Twelve M5 countersunk screws, pulling up to 2 kN each, draw this ring against the inside of a boat's wall and so hold a window frame in its 347 x 171 mm, R52 cut-out. From the cut-out's centre on the wall's inner face, the screws lie at (±50, ±80.5), (±132.9, ±79.1) and (±168.5, ±30), and the frame can stand 4 mm proud inside the cut-out; four bays, each 63 mm wide and centred at x = ±92, must stay free out to y = ±85.5. A snap-on cover leaves room for 368 x 192 mm and 12 mm of height, sloping at 30° over the outermost 5.5 mm. Its inner wall reaches out to 324 x 148 mm, R40.5, and behind the bays it stands on the ring, 10 mm above the boat's wall. It grips with ten hooks 0.7 mm deep in the lowest 2.4 mm of the ring's outer edge. Sea air reaches it; 8,000 are made yearly.

The screws pull inside the cut-out while the wall supports the ring outside it, so the ring is twisted as well as bent. It is made of 6061-T6, which bears about 240 MPa. Plain bar is bent, aged and milled; the 1 mm joint stays open in the middle of the bottom straight.

The section is 21 mm wide and 10 mm high. Its inner part is recessed by 4.5 mm to clear the proud frame, and its foot bears on the wall just outside the cut-out. The four bays leave necks about 10 x 10 mm. The foot runs on behind them to carry the twist, with an estimated 110 MPa at full screw load.

Countersinks set the heads 1 mm below the top, clear of the cover. The outer edge is cut back by 1 mm over its lowest 2.4 mm, which gives the cover's hooks a ledge. A 30° bevel follows the cover's slope.

The model, in FreeCAD:

```python
"""Clamp ring."""

from math import cos, radians, sin, sqrt, tan
import FreeCAD as App
import Part
from FreeCAD import Vector

SPAN_X, SPAN_Y = 243, 67
CUT_OUT_R = 52  # mates with the 347 x 171 R52 cut-out
THREAD = 5
CLEAR_D = 5.5
SCREW_R, SCREW_X, SCREW_Y, SCREW_ANGLE = 47, 50, 30, 14
SINK_D = 10
HEAD_H = 2.7
TRIM_R = 64.5
TRIM_T = 2
BEVEL_ANGLE = 30
NOTCH_W = 59
NOTCH_Y = 85.5
NOTCH_MOUTH = 6
RING_R, RING_W, RING_H, HEAD_Z = TRIM_R - TRIM_T - 0.5, 21, 10, 9
RING_FOOT_R, RING_RECESS, RING_BEVEL_W, RING_JOINT, LEDGE_W, LEDGE_H = 52.2, 4.5, 4, 1, 1, 2.4
RELIEF_W, RELIEF_CORNER = NOTCH_W + 2 * TRIM_T + 1.5, 4.5
FIT_X = 92
CORNER_SCREW = (SPAN_X / 2 + SCREW_R * sin(radians(SCREW_ANGLE)), SPAN_Y / 2 + SCREW_R * cos(radians(SCREW_ANGLE)))
CLAMP_SCREWS = [(sx * x, sy * y) for sx, sy in ((1, 1), (-1, 1), (-1, -1), (1, -1))
                for x, y in ((SCREW_X, SPAN_Y / 2 + SCREW_R), CORNER_SCREW, (SPAN_X / 2 + SCREW_R, SCREW_Y))]


def outline(r):
    """A closed path round the ring, from the middle of its right side."""
    x, y = SPAN_X / 2, SPAN_Y / 2
    m = r * sqrt(0.5)
    path = [
        Part.LineSegment(Vector(x + r, 0, 0), Vector(x + r, y, 0)),
        Part.Arc(Vector(x + r, y, 0), Vector(x + m, y + m, 0), Vector(x, y + r, 0)),
        Part.LineSegment(Vector(x, y + r, 0), Vector(-x, y + r, 0)),
        Part.Arc(Vector(-x, y + r, 0), Vector(-x - m, y + m, 0), Vector(-x - r, y, 0)),
        Part.LineSegment(Vector(-x - r, y, 0), Vector(-x - r, -y, 0)),
        Part.Arc(Vector(-x - r, -y, 0), Vector(-x - m, -y - m, 0), Vector(-x, -y - r, 0)),
        Part.LineSegment(Vector(-x, -y - r, 0), Vector(x, -y - r, 0)),
        Part.Arc(Vector(x, -y - r, 0), Vector(x + m, -y - m, 0), Vector(x + r, -y, 0)),
        Part.LineSegment(Vector(x + r, -y, 0), Vector(x + r, 0, 0)),
    ]
    return Part.Wire([c.toShape() for c in path])


def upright_edges(shape):
    return [e for e in shape.Edges if abs(e.tangentAt(e.FirstParameter).z) > 0.99]


def ring_opening():
    """An opening with four notches, for the four bays."""
    r = RING_R - RING_W
    notches = []
    for x in (-FIT_X, FIT_X):
        notch = Part.makeBox(RELIEF_W, 2 * NOTCH_Y, RING_H, Vector(x - RELIEF_W / 2, -NOTCH_Y, 0))
        notches.append(notch.makeFillet(RELIEF_CORNER, upright_edges(notch)))
    opening = Part.Face(outline(r)).extrude(Vector(0, 0, RING_H))
    opening = opening.multiFuse(notches).removeSplitter()
    mouths = [e for e in upright_edges(opening) if abs(abs(e.CenterOfMass.y) - SPAN_Y / 2 - r) < 0.2]
    return opening.makeFillet(NOTCH_MOUTH - TRIM_T, mouths)


inner, drop = RING_R - RING_W, RING_BEVEL_W * tan(radians(BEVEL_ANGLE))
sink_z = HEAD_Z - HEAD_H + (SINK_D - THREAD) / 2

# the section of the ring is drawn as (radius, z)
points = [Vector(SPAN_X / 2 + r, 0, z) for r, z in (
    (RING_FOOT_R, RING_RECESS - 1),
    (RING_FOOT_R, 0),
    (RING_R - LEDGE_W, 0),
    (RING_R - LEDGE_W, LEDGE_H),
    (RING_R, LEDGE_H),
    (RING_R, RING_H - drop),
    (RING_R - RING_BEVEL_W, RING_H),
    (inner, RING_H),
    (inner, RING_RECESS),
    (RING_FOOT_R - 1, RING_RECESS),
)]
arc_middle = Vector(SPAN_X / 2 + RING_FOOT_R - 1 + sqrt(0.5), 0, RING_RECESS - 1 + sqrt(0.5))
arc = Part.Arc(points[-1], arc_middle, points[0]).toShape()
section = Part.Wire(Part.makePolygon(points).Edges + [arc])

ring = outline(SCREW_R).makePipeShell([section], True, False, 1)
ring = ring.cut(ring_opening())
ring = ring.cut(
    Part.makeBox(RING_JOINT, 2 * RING_W, RING_H,
                 Vector(-RING_JOINT / 2, -SPAN_Y / 2 - CUT_OUT_R - RING_W, 0))
)

screw_holes = []
for x, y in CLAMP_SCREWS:
    screw_holes += [
        Part.makeCylinder(CLEAR_D / 2, sink_z, Vector(x, y, 0)),
        Part.makeCone(0, SINK_D / 2, SINK_D / 2, Vector(x, y, sink_z - SINK_D / 2)),
        Part.makeCylinder(SINK_D / 2, RING_H - sink_z, Vector(x, y, sink_z)),
    ]
ring = ring.cut(screw_holes).removeSplitter()

result = ring
Part.show(result)
```
